Two outer tubes of a telescopic shaft are tied together at their lower end by a two-part clamp, which also guides the middle tube sliding between them. Please design the front half; the back half has M5 threads at x = ±20.5.

Datum: the middle tube's centre, with the halves meeting on the plane y = 0. The outer tubes are carbon fibre, 12 square and ground h7 (11.982 to 12), at x = ±20.5, each drilled for its screw and backed inside. The middle tube runs in a split plastic bearing, 21 square outside, whose rims sit 26.1 apart along the shaft and hold it in place.

The screws must not be able to change the bearing's play or crush the tubes. Allow for 260 N sideways from each outer tube, reversing. It moves with the robot and is washed daily. 120 a year.

Play and squeeze must not depend on the fitter's wrist, so the halves close metal to metal and the grooves set everything.

The tube grooves are 5.99 deep, which grips a full 12 mm tube by 0.01 a side, but the smallest, 11.982, by only 0.001; so no tube groove may be deeper than 5.99. The bearing's groove is 10.5 deep, exactly half of its 21. The height is 26, so the bearing's rims trap it with 0.1 to spare.

The half is 56 wide and 13 thick. That leaves 2.5 mm behind the bearing, less a shallow 0.8 slot in the front face, and 3.9 mm between neighbouring grooves.

The screws go through the tubes themselves, which also stops them from sliding out. Their 9.5 counterbores are 5 deep and leave only 2 mm of metal over each tube; that thin floor is why the part is 7075 and not a softer alloy. It is milled, with the outer corners cut by 2.5.

Bare 7075 would not stand the daily wash: it corrodes when it is wet against carbon fibre, first in the grooves, which set the grip. So this half is anodised and sealed, about 15 microns thick, before it is fitted, and the same is asked of the back half's designer. The film raises the meeting faces and the groove floors alike, so the depths stay as they are; with only 0.001 of grip on the smallest tube, the 5.99 is checked over the film. On the height it takes at most 0.015 of the 0.1 between the bearing's rims.

The model, in CadQuery:

```python
"""Bottom clamp front; anodised and sealed, about 15 microns thick. The grooves' depths hold over the film."""

import cadquery as cq

CLEARANCE = {3: 3.4, 4: 4.5, 5: 5.5, 6: 6.6, 8: 9, 10: 11}
COUNTERBORE = {4: 7.6, 5: 9.5, 6: 11}
TUBE_PITCH = 41
OUTER_TUBE = 12
MIDDLE_TUBE = 16
OUTER_X = (-TUBE_PITCH / 2, TUBE_PITCH / 2)
CLAMP_H = 26
CLAMP_T = 13
TUBE_GRIP = 0.01
CLAMP_CHAMFER = 2.5
BOTTOM_CLAMP_W = 56
BOTTOM_CLAMP_SEAT = 8
CLAMP_SLOT_L = 29
CLAMP_SLOT_W = 3
CLAMP_SLOT_DEPTH = 0.8
SLIDE_WALL = 2.5

OUTER_PAIR, MIDDLE_ONE = [(x, OUTER_TUBE) for x in OUTER_X], [(0, MIDDLE_TUBE)]
width = BOTTOM_CLAMP_W
tubes = OUTER_PAIR
slides = MIDDLE_ONE
screws = OUTER_X
seat = BOTTOM_CLAMP_SEAT

half = (
    cq.Workplane("XY")
    .box(width, CLAMP_T, CLAMP_H, centered=(True, False, True))
    .edges("|Z and >Y")
    .chamfer(CLAMP_CHAMFER)
)
for x, side in [(x, tube - 2 * TUBE_GRIP) for x, tube in tubes] + [(x, tube + 2 * SLIDE_WALL) for x, tube in slides]:
    half = half.cut(cq.Workplane("XY").box(side + 0.1, side, CLAMP_H).translate((x, 0, 0)))

top = cq.Plane(origin=(0, CLAMP_T, 0), xDir=(1, 0, 0), normal=(0, 1, 0))
half = (
    half.copyWorkplane(cq.Workplane(top))
    .slot2D(CLAMP_SLOT_L, CLAMP_SLOT_W)
    .cutBlind(-CLAMP_SLOT_DEPTH)
    .pushPoints([(x, 0) for x in screws])
    .cboreHole(CLEARANCE[5], COUNTERBORE[5], CLAMP_T - seat)
)

result = half
```
